The cupboard of a bathroom vanity needs a floor to store things on, under the waste trap. Depths are from the frame's front, widths from the centreline, heights from the floor's own top face.

1. In front it lies on a rail's ledge, 60 to 70 mm deep and 9 mm below the top face.
2. At the sides and back stand 12 mm panels with inner faces at 361 mm each side and at 513 mm depth. They may be up to 0.7 mm thicker. Each has a housing 5 mm deep and 9.2 mm high for the floor's edge.
3. The rear posts, 60 mm square with their edges rounded to 2 mm, fill the frame's corners; their inner faces are at 321 mm each side and at 473 mm depth.
4. It carries 200 N anywhere and will meet drips.
5. Nothing may hang more than 25 mm below the top face.
6. It is machined from one face; the top face is on show. 1,000 a year.

Held on all four edges, the floor must not swell, so I choose moisture-resistant plywood with an oak face, varnished. At 15 mm thick, a strip 100 mm wide carrying 200 N alone over the 443 mm from ledge to back sees 200 x 443 / 4 / (100 x 15² / 6) = 5.9 MPa.

The edges have to be 9 mm, and the top must come out level. So the sheet lies top face down and the router rebates the underside along all four sides, measured from its bed. The edge reaches 4.5 mm into the housings and leaves 0.5 mm free.

The thick middle starts 1 mm inside the panels and the ledge, so a panel 0.7 mm over size doesn't hold the floor off. The two rear corners are notched round the posts with 1 mm of play and a 3.5 mm cutter radius inside.

The part in CadQuery (millimetres):

```python
"""Cupboard floor, drawn upside down: its top face lies on z = 0, and its underside, rebated all round, faces +z.
y = 0 is the middle of the frame's depth, 266.5 mm from its front, and +y points to the back."""

import cadquery as cq

WIDTH = 762
DEPTH = 533
POST = 60
SHORT = DEPTH - 2 * POST
PANEL_IN = 8
PANEL_T, FLOOR_T = 12, 15  # plywood as sold, 0.9 under to 0.7 over
TONGUE_T = 9
HOUSING, LEDGE, SHEET_ROOM = 5, 10, 1  # the floor's shoulders leave room for a thick panel
FLOOR_IN = PANEL_IN + PANEL_T - HOUSING + 0.5
ROUTED_R, NOTCH_PLAY = 3.5, 1  # inside corners


def floor():
    """Notched round the rear posts"""
    outline = cq.Workplane("XY", origin=(0, -SHORT / 2, 0)).box(
        WIDTH - 2 * FLOOR_IN, DEPTH - POST - FLOOR_IN, TONGUE_T, centered=(True, False, False)
    )
    notches = (
        cq.Workplane("XY", origin=(0, (DEPTH - POST) / 2, 0))
        .rarray(WIDTH - POST, 1, 2, 1)
        .rect(POST + 2 * NOTCH_PLAY, POST + 2 * NOTCH_PLAY)
        .extrude(FLOOR_T)
        .edges("|Z")
        .fillet(ROUTED_R)
    )
    return outline.union(floor_field()).cut(notches)


def floor_field():
    front, side = POST + LEDGE + SHEET_ROOM, PANEL_IN + PANEL_T + SHEET_ROOM
    return (
        cq.Workplane("XY", origin=(0, (front - side) / 2, 0))
        .rect(WIDTH - 2 * side, DEPTH - front - side)
        .extrude(FLOOR_T)
    )


result = floor()
```
